Background: a truck's hollow fork is welded to the front of a 30 mm carriage plate. Its inner rib pushes hard on that plate, and needs backing from behind.

Datum: the plate's rear face and the fork's underside.
- Rib: 16 thick, from 0 to 40 high, in line with this part. Together with the fork's side wall it pushes with 49 kN.
- A welded bar above, 50 deep, has its underside at 50 and takes the force onward.
- A leg passes beside the rib, its face 19 mm from the rib's middle, and needs 10 mm of air.
- A chassis beam lies 92 behind the plate.
- A sensor lead with a 15 mm plug crosses at 24 behind the plate and 30 up.
- Painted, indoors.
- 300 a year.

The rib's push has to go through the plate and up into the bar, so this is a shear plate between the two. It is S355, 15 mm thick, laser-cut and welded to plate and bar.

It is 50 high, to meet the bar's underside, and 50 deep, to use the bar's whole depth. Centred on the rib, its side lies 7.5 mm from the middle. That leaves 11.5 mm to the leg, where 10 is asked.

An 18 mm hole lets the lead through with its 15 mm plug on. The hole is the weak place: 50 - 18 = 32 mm of width remain, and 49 kN / (32 × 15) = 102 MPa in shear. S355 yields in shear at about 200. This takes the whole push through the knee, with no help from the carriage plate.

The free lower corner has R10.

CAD program (CadQuery, mm):

```python
"""Heel knee."""

import cadquery as cq

FORK_LOW = 88
LIFTED = 186
HEEL = 10
FORK_H = 58
FORK_T = 8
FORK_Z = FORK_LOW + LIFTED
GUSSET_T = 15
GUSSET_W = 50
BACK_T = 30
LEAD_DUCT = 18
DUCT_X = 64
TIP_DUCT_Z = 246

FORK_BOTTOM = FORK_Z - FORK_H
BACK_X = HEEL + BACK_T

# backs the fork's inner rib, under the heel bar
knee = (
    cq.Workplane("XZ")
    .rect(GUSSET_W, FORK_H - FORK_T, centered=False)
    .moveTo(DUCT_X - BACK_X, TIP_DUCT_Z - FORK_BOTTOM)
    .circle(LEAD_DUCT / 2)
    .extrude(GUSSET_T / 2, both=True)
    .edges("|Y")
    .edges(">X and <Z")
    .fillet(10)
)

result = knee
```
